We need the plate that carries a spin coater's spindle motor and supports the housing's deck. Put z = 0 at the tops of the four posts, on the spindle axis.

- Posts: 20 mm across at (±50, ±50), tapped M6.
- Motor: hangs below. Its flange meets the plate at z 0, with M4 threads on radius 30 at 0°, 90°, 180° and 270°. A 40 mm neck rises from it through the plate.
- Deck: lies flat on top at z 10.
- Deck screws: M6 x 150 at (±34, ±50), pushed up from under the machine without sight of their tips, 2.5 kN each.
- Bowl screws: 9 mm washers hang under the deck at (±63.6, ±63.6).

A wafer lying off centre pulls 15 N at z 82.5, turning at up to 10,000 rpm, so the motor must sit rigidly. The motor may reach 70 °C. Yearly need: 300.

Posts, motor and deck leave exactly 10 mm, so this is a flat 6061 plate with both faces milled. Outline, bore and holes are cut in one set-up, which keeps the motor's position true to the posts.

The outline is 124 mm square and reaches 2 mm beyond the posts. Its 12 mm corner radii are centred on them. Square corners would run into the bowl screws' washers; the round ones clear them by 2.8 mm.

The bore is 40.2 mm, 0.1 mm clear of the motor's neck all round.

No screw head may stand above the top face, because the deck lies on it. The post screws are countersunk 0.2 mm under, and the M4 heads sit in counterbores 5.5 mm deep. That leaves 4.5 mm of plate under each head.

On the underside, each deck screw's 6.6 mm hole opens into an 11 mm funnel, which catches the tip of a screw that is fitted blind.

The part in CadQuery (millimetres):

```python
"""Motor plate. The motor is bolted under it, and the deck lies on it."""

import cadquery as cq

CLEAR = {3: 3.4, 4: 4.5, 5: 5.5, 6: 6.6}  # ISO 273 medium
EDGE = 0.5  # edge break and lead-in
HEAD_DROP = 0.2  # countersunk heads lie so far under the face
COUNTERSINK = {d: 2.24 * d + 2 * HEAD_DROP for d in (4, 6)}  # ISO 10642
PLATE_W, PLATE_T, PLATE_R, PLATE_BORE = 124, 10, 12, 40.2
POST_PITCH = 100
POSTS = [(x * POST_PITCH / 2, y * POST_PITCH / 2) for y in (-1, 1) for x in (-1, 1)]
MOUNT_SCREW_R = 30
DECK_SCREW_X = 34
DECK_SCREW_FUNNEL = 11
DECK_SCREWS = [(x * DECK_SCREW_X, y * POST_PITCH / 2) for y in (-1, 1) for x in (-1, 1)]
FLANGE_COUNTERBORE = (8, 5.5)

plate = (
    cq.Workplane("XY")
    .rect(PLATE_W, PLATE_W)
    .extrude(PLATE_T)
    .edges("|Z")
    .fillet(PLATE_R)
    .faces(">Z")
    .workplane(origin=(0, 0, 0))
    .hole(PLATE_BORE)
    .faces("|Z")
    .edges()
    .chamfer(EDGE)
)
plate = (
    plate.faces(">Z")
    .workplane(origin=(0, 0, 0))
    .pushPoints(POSTS)
    .cskHole(CLEAR[6], COUNTERSINK[6], 90)
)
plate = (
    plate.faces(">Z")
    .workplane(origin=(0, 0, 0))
    .polarArray(MOUNT_SCREW_R, 0, 360, 4)
    .cboreHole(CLEAR[4], *FLANGE_COUNTERBORE)
)
plate = (
    plate.faces("<Z")
    .workplane(origin=(0, 0, 0))
    .pushPoints(DECK_SCREWS)
    .cskHole(CLEAR[6], DECK_SCREW_FUNNEL, 90)
)

result = plate
```
